- Datum: the nose face of an electric slide's body, on the screw axis; depths go inwards.
- The part holds the outer rings of the thrust bearings, closes the gap round the ball screw and holds its felt wiper.
- Body: thread M26 x 1, 5 deep, then a 25 bore to depth 6.6, where the bearing's 24 seat starts. The bearing's face is at depth 6; only its outer ring, beyond 21 across, may be touched.
- Turning at 3,000 rpm behind the part: a locknut 20.2 across from depth 2.5, a sleeve with a 12 bore from depth 2.5, and a ball nut in that bore at depth 6.5.
- Screw: 6 across, not turning. Its front end is 8 across and reaches depth 3.
- Wiper: felt ring, 10 outside, 1.5 thick.
- A rubber washer, 14 across, lands on the nose at the end of travel, so nothing may stand out there.
- Load: 400 N outwards from the bearing. 1,500 a year.

Thread, rim and groove all lie round one axis, so the part is turned from round bar in free-cutting steel and blackened. The ring-shaped room for the locknut and the spanner holes are milled.

The part is 6 mm long, so its rim reaches the bearing as the front comes flush with the nose. The rim measures 21.5 to 23.6 mm and presses only the outer ring. Inside it, the locknut has 0.65 mm of room all round and 0.5 mm in front, under a wall 2 mm thick.

The wiper has to sit behind the reach of the screw's 8 mm end. A central boss, 11.4 mm across, therefore dips into the turning sleeve with 0.3 mm of gap. Its groove starts at depth 3.7, which is 0.7 mm beyond the thick end. The hole in front of it is 8.4 mm.

Four blind holes, 2.5 mm across, take a pin spanner. At 9.5 mm radius they lie outside the rubber washer.

The model, in build123d:

```python
"""Retainer. The nose face is at z = 0 and depths run toward -z; NOSE_X and BEARING_X are places along the slide, and only their difference is used."""

import math
from build123d import *

BREAK = 0.3
LEAD_IN = 0.4
DRILL_POINT = 140
NOSE_X = -14
BEARING_X = -20
SHOULDER_D = 21.5
RETAINER_D = 26
RETAINER_THREAD = 3.5
RETAINER_L, RETAINER_NOSE_D, RETAINER_WALL, RETAINER_HOLE = NOSE_X - BEARING_X, 23.6, 2, 8.4
WIPER_D, WIPER_T, WIPER_AT, WIPER_BOSS_D = 9.6, 1.5, 3.7, 11.4  # groove of the felt wiper, behind the reach of the screw's thick end
SPANNER_D, SPANNER_R, SPANNER_DEPTH = 2.5, 9.5, 1
BELOW = (Align.CENTER, Align.CENTER, Align.MAX)


def outline(points):
    with BuildSketch() as sketch:
        with BuildLine():
            Polyline(*points, close=True)
        make_face()
    return sketch.sketch


def turned(points):
    """A half section of (diameter, z) points, ready to be revolved about z."""
    return Plane.XZ * outline([(d / 2, z) for d, z in points])


def point_length(d):
    return d / 2 / math.tan(math.radians(DRILL_POINT / 2))


def bore(d, depth, pointed=False):
    """A hole from the origin toward -z."""
    with BuildPart() as tool:
        revolve(turned([(0, 0), (d, 0), (d, -depth), (0, -depth - pointed * point_length(d))]), Axis.Z)
    return tool.part


with BuildPart() as retainer:
    revolve(turned([(RETAINER_HOLE + 2 * BREAK, 0), (RETAINER_D - 2 * LEAD_IN, 0), (RETAINER_D, -LEAD_IN), (RETAINER_D, 0.5 - RETAINER_THREAD), (RETAINER_D - 1, -RETAINER_THREAD),
                    (RETAINER_NOSE_D, -RETAINER_THREAD), (RETAINER_NOSE_D, -RETAINER_L), (SHOULDER_D, -RETAINER_L), (SHOULDER_D, -RETAINER_WALL),
                    (WIPER_BOSS_D, -RETAINER_WALL), (WIPER_BOSS_D, -RETAINER_L), (RETAINER_HOLE, -RETAINER_L), (RETAINER_HOLE, -BREAK)]), Axis.Z)
    with Locations((0, 0, -WIPER_AT)):
        Cylinder(WIPER_D / 2, WIPER_T, align=BELOW, mode=Mode.SUBTRACT)
    with PolarLocations(SPANNER_R, 4, 45):
        add(bore(SPANNER_D, SPANNER_DEPTH), mode=Mode.SUBTRACT)

result = retainer.part
```
